Lowest block of a hydraulic hammer; it guides the tool and keeps it in. Heights are from its foot.
- Tool of 80 mm, in two pressed bushes 110 mm outside: one from 0 to 140, one from 290 up into the cylinder, whose face lies at 515.
- Two round retainers, 29.7 x 160 mm, cross the tool at 230, 43 mm either side of its axis. Their ends have 1 mm chamfers, and each has an M12 thread in its rear end for a slide hammer. They go in from the rear, where a plate with two M10 screws 60 mm apart holds them. They must come out when stuck.
- Four M24 studs on a 128 mm square, tightened to 160 kN each, enter the top by 36 mm.
- Stands on rubber buffers in a housing 205 mm square inside, guided by five screwed wear pads. The housing's front wall is closed; a window in its rear wall gives access to the retainers.
- Greased from the rear. Blows of 900 J.
- 40 a year.

At 40 a year a forging die won't pay, so the head is sawn from forged 42CrMo4 bar and milled to 180 mm square. That leaves 12.5 mm a side in the housing for the pads.

The bushes' seats are finish-bored from both ends in one clamping, with the machine's table turned half round, or the tool would bind. Between them the bore is 84 mm, so the tool doesn't rub on the head itself.

Each retainer's hole leaves 32 mm of steel outside it. Its full bore is 158.9 mm deep, and the drill's point lies beyond. The bar's chamfered end, 27.7 mm across, sinks 0.7 mm into that point, so the bar stands 0.4 mm proud of the face and the plate clamps it. In a full bore of 159.6 mm, only 0.4 short of the bar, it would lie 0.3 mm under the face, and the plate wouldn't clamp it.

In the housing, a slide hammer draws a stuck bar out to the rear by its M12 thread. A 16 mm hole from the front meets each bar too, but the housing's front wall covers it: a drift can knock the bar out only when the head is out of the housing.

The studs' threads are 41 mm deep for 36 mm of stud, so they never bottom. About 23 mm is left between them and the bushes' seats. A grease hole enters at 165, just above the lower bush.

CAD program (build123d, mm):

```python
"""Front head."""

from collections import namedtuple
from build123d import *

PITCH = {6: 1, 8: 1.25, 10: 1.5, 12: 1.75, 16: 2, 20: 2.5, 24: 3}  # ISO 261, coarse
CORE = {6: 5, 8: 6.8, 10: 8.5, 12: 10.2, 16: 14, 20: 17.5, 24: 21}  # tap drills
Thread = namedtuple("Thread", "d pitch core")
M10_FINE = Thread(10, 1, 9)
LEAD_IN = 1
CELL = 180
FRONT_L = 515
TIE_SPAN = 128
TIE_IN = 36
TOOL_D = 80
RETAINER_D = 30
RETAINER_Y = 43
RETAINER_Z = 230
RETAINER_L = 160
DRIFT_D = 16
SLEEVE_D = 110
LOW_BUSH_L = 140
THRUST_L = 225
TOOL_GREASE_Z = 165
PAD_HOLES = 70
FRONT_PADS = [(0, 85), (90, 85), (180, 85), (270, 85), (180, 385)]  # side and height on the front head
KEEPER_HOLES = 60
RETAINER_DEPTH = RETAINER_L - 1.1  # full bore: the bar's end sinks 0.7 into the drill's point, and 0.4 stands proud for the plate to clamp
KEEPER_THREAD = 16
PAD_THREAD = 13
LOW = (Align.CENTER, Align.CENTER, Align.MIN)
HIGH = (Align.CENTER, Align.CENTER, Align.MAX)


def turned(*steps):
    """The half section of a round piece, from corners (diameter, z); a third number is the corner's radius."""
    with BuildSketch(Plane.XZ) as shape:
        with BuildLine():
            Polyline(*[(d / 2, z) for d, z, *_ in steps], close=True)
        make_face()
        for d, z, r in (step for step in steps if len(step) == 3):
            fillet(shape.vertices().sort_by_distance((d / 2, z))[0], r)
    return shape.sketch


def on_grid(w, h, x=0, y=0):
    return [(x + u * w / 2, y + v * h / 2) for u in (-1, 1) for v in (-1, 1)]


def facing(at, out):
    """A place on a face that looks along out."""
    return Plane(origin=at, z_dir=out).location


def drilled(places, d, depth):
    with Locations(*places):
        Cylinder(d / 2, depth, align=HIGH, mode=Mode.SUBTRACT)


def tapped(places, d, depth):
    """Blind coarse threads, drilled three pitches deeper."""
    drilled(places, d, depth)
    drilled(places, CORE[d], depth + 3 * PITCH[d])


NIPPLE_THREAD = 9
TIES = on_grid(TIE_SPAN, TIE_SPAN)


def cell_face(angle, z, across=0):
    """A place on a side of a block: 0 is the front, 180 the rear."""
    return Rot(0, 0, angle) * Pos(CELL / 2, across, z) * Plane.YZ.location


def rear(y, z, x=-CELL / 2):
    return facing((x, y, z), (-1, 0, 0))


def pad_screws(pads):
    return [cell_face(angle, z, side * PAD_HOLES / 2) for angle, z in pads for side in (-1, 1)]


KEEPER_SCREWS = [rear(0, RETAINER_Z + side * KEEPER_HOLES / 2) for side in (-1, 1)]
RETAINER_HOLES = [rear(side * RETAINER_Y, RETAINER_Z) for side in (-1, 1)]
DRIFT_HOLES = [cell_face(0, RETAINER_Z, side * RETAINER_Y) for side in (-1, 1)]
TOOL_NIPPLE = rear(0, TOOL_GREASE_Z)

c, seat = LEAD_IN, FRONT_L - THRUST_L
with BuildPart() as head:
    Box(CELL, CELL, FRONT_L, align=LOW)
    revolve(turned((0, 0), (SLEEVE_D + 2 * c, 0), (SLEEVE_D, c), (SLEEVE_D, LOW_BUSH_L), (TOOL_D + 4, LOW_BUSH_L), (TOOL_D + 4, seat), (SLEEVE_D, seat),
                   (SLEEVE_D, FRONT_L - c), (SLEEVE_D + 2 * c, FRONT_L), (0, FRONT_L)), mode=Mode.SUBTRACT)
    drilled(RETAINER_HOLES, RETAINER_D, RETAINER_DEPTH)
    with Locations(*[place * Pos(0, 0, -RETAINER_DEPTH) for place in RETAINER_HOLES]):
        Cone(0, RETAINER_D / 2, 0.3 * RETAINER_D, align=HIGH, mode=Mode.SUBTRACT)  # the drill's point
    drilled(DRIFT_HOLES, DRIFT_D, CELL - RETAINER_DEPTH)
    tapped([(x, y, FRONT_L) for x, y in TIES], 24, TIE_IN + 5)
    tapped(pad_screws(FRONT_PADS), 8, PAD_THREAD)
    tapped(KEEPER_SCREWS, 10, KEEPER_THREAD)
    drilled([TOOL_NIPPLE], M10_FINE.d, NIPPLE_THREAD)
    drilled([TOOL_NIPPLE], M10_FINE.core, CELL / 2)

result = head.part
```
